Two folding blades of a small drone's rotor are held between an upper plate and this lower part, which also takes the drive from the shaft: a square of 2.1 mm, 2.7 mm across its rounded corners and 4 mm long, from which it must slip off by hand. With the shaft's top end as zero, the upper plate's underside lies at zero, its two 3 mm posts, with 1.1 mm pilot holes for countersunk 1.4 x 4 mm screws with 2.5 mm heads, hang down to -2.5 mm at 6.3 mm either side of the axis, and the drone's arm passes at -4.2 mm. The blade roots, 2.3 mm thick with a radius of 3.1 mm round the posts, must swing at least 110° each way; each pulls outward with 10 N at 8,200 rpm, the drive is 5.5 N mm, and 400,000 hubs are made yearly.

The part needs a plate under the blades and a drive socket between them, and a single ABS moulding gives both.

The plate is 19.2 x 6.6 mm and 1.3 mm thick. With the 2.5 mm blade space it ends at -3.8 mm, 0.4 mm over the arm. A boss 4.7 mm across rises from it to the upper plate. It keeps the plates apart, so tightening the screws cannot pinch the blades, and it lets the socket run through the full 3.8 mm. The boss clears a straight blade's root by 0.85 mm and stops its swing at about 118°.

The socket is 2.22 mm square at the top, 0.06 mm clear a side, with a wide lead-in below. At each post a 1.6 mm hole, countersunk to 2.6 mm, takes a screw from below that clamps the plate to the post's end. The lower rim is chamfered by 0.25 mm.

The model, in build123d:

```python
"""Hub base. Its underside is at z = 0 here; the shaft's top end, the brief's zero, is at z = 3.8."""

import math
from build123d import *

DRAFT = 0.6  # degrees on ribs and bosses
SMALL = dict(d=1.4, pilot=1.1, clear=1.6, head=2.7, high=1.15, pocket=3.0, boss=3.0)  # 1.4 mm screws; head, high and pocket are for pan heads, not for the countersunk blade screws
SQUARE = 2.1
PIVOT_R = 6.3
HUB_WIDE = 6.6
HUB_BASE = 1.3
HUB_GAP = 2.5
HUB_BOSS_D = 4.7


def oblong(x0, x1, y0, y1, radius=0):
    return [(x0, y0, radius), (x1, y0, radius), (x1, y1, radius), (x0, y1, radius)]


def lean(height, angle=DRAFT):
    return abs(height) * math.tan(math.radians(angle))


def corners(points):
    """Each corner with the directions in which the outline reaches and leaves it."""
    flat = [Vector(p[0], p[1]) for p in points]
    for k, p in enumerate(points):
        yield flat[k], (flat[k] - flat[k - 1]).normalized(), (flat[(k + 1) % len(flat)] - flat[k]).normalized(), p[2] if len(p) > 2 else 0


def inset(points, by):
    """An anticlockwise outline moved inward."""
    moved = []
    for at, come, go, radius in corners(points):
        to = at + Vector(-come.Y - go.Y, come.X + go.X) * (by / (1 + come.dot(go)))
        moved.append((to.X, to.Y, radius and max(radius - math.copysign(1, come.cross(go).Z) * by, 0.3)))
    return moved


def plan(points, z=0, plane=Plane.XY):
    """The face of an outline with rounded corners, at a level over a plane."""
    arcs = []
    for at, come, go, radius in corners(points):
        half = math.radians(come.get_angle(go)) / 2
        run = radius * math.tan(half)
        middle = radius and at + (go - come).normalized() * (radius / math.cos(half) - radius)
        arcs.append((at - come * run, middle, at + go * run, radius))
    edges = []
    for (start, middle, end, radius), following in zip(arcs, arcs[1:] + arcs[:1]):
        if radius:
            edges.append(Edge.make_three_point_arc(start, middle, end))
        edges.append(Edge.make_line(end, following[0]))
    return plane.offset(z) * Face(Wire(edges))


def drafted(points, *levels, mode=Mode.ADD, plane=Plane.XY):
    """Feature: an outline raised through levels (z, inset)."""
    return loft([plan(inset(points, by), z, plane) for z, by in levels], ruled=True, mode=mode)


def rounds(places, *steps, plane=Plane.XY):
    """Round bosses or holes through steps (level, diameter), one at each place."""
    with BuildPart() as one:
        with BuildSketch(Plane.XZ):
            Polygon((0, steps[0][0]), *[(d / 2, z) for z, d in steps], (0, steps[-1][0]), align=None)
        revolve(axis=Axis.Z)
    return [plane.location * Pos(*place) * one.part for place in places]


def bosses(places, d, root, tip, plane=Plane.XY):
    return rounds(places, (root, d + 2 * lean(tip - root)), (tip, d), plane=plane)


PIVOTS = [(PIVOT_R, 0), (-PIVOT_R, 0)]

with BuildPart() as base:
    with BuildSketch():
        SlotCenterToCenter(2 * PIVOT_R, HUB_WIDE)
    extrude(amount=HUB_BASE)
    chamfer(base.edges().group_by(Axis.Z)[0], 0.25)
    add(bosses([(0, 0)], HUB_BOSS_D, HUB_BASE, HUB_BASE + HUB_GAP))
    socket = SQUARE / 2 + 0.06  # slips off the shaft's square, so that the blades can be changed
    drafted(oblong(-socket, socket, -socket, socket, 0.4), (0, -0.2), (0.3, -0.03), (HUB_BASE + HUB_GAP, 0), mode=Mode.SUBTRACT)
    add(rounds(PIVOTS, (0, 2.6), (0.1, 2.6), (0.6, SMALL["clear"]), (HUB_BASE, SMALL["clear"])), mode=Mode.SUBTRACT)  # blade screws from below

result = base.part
```
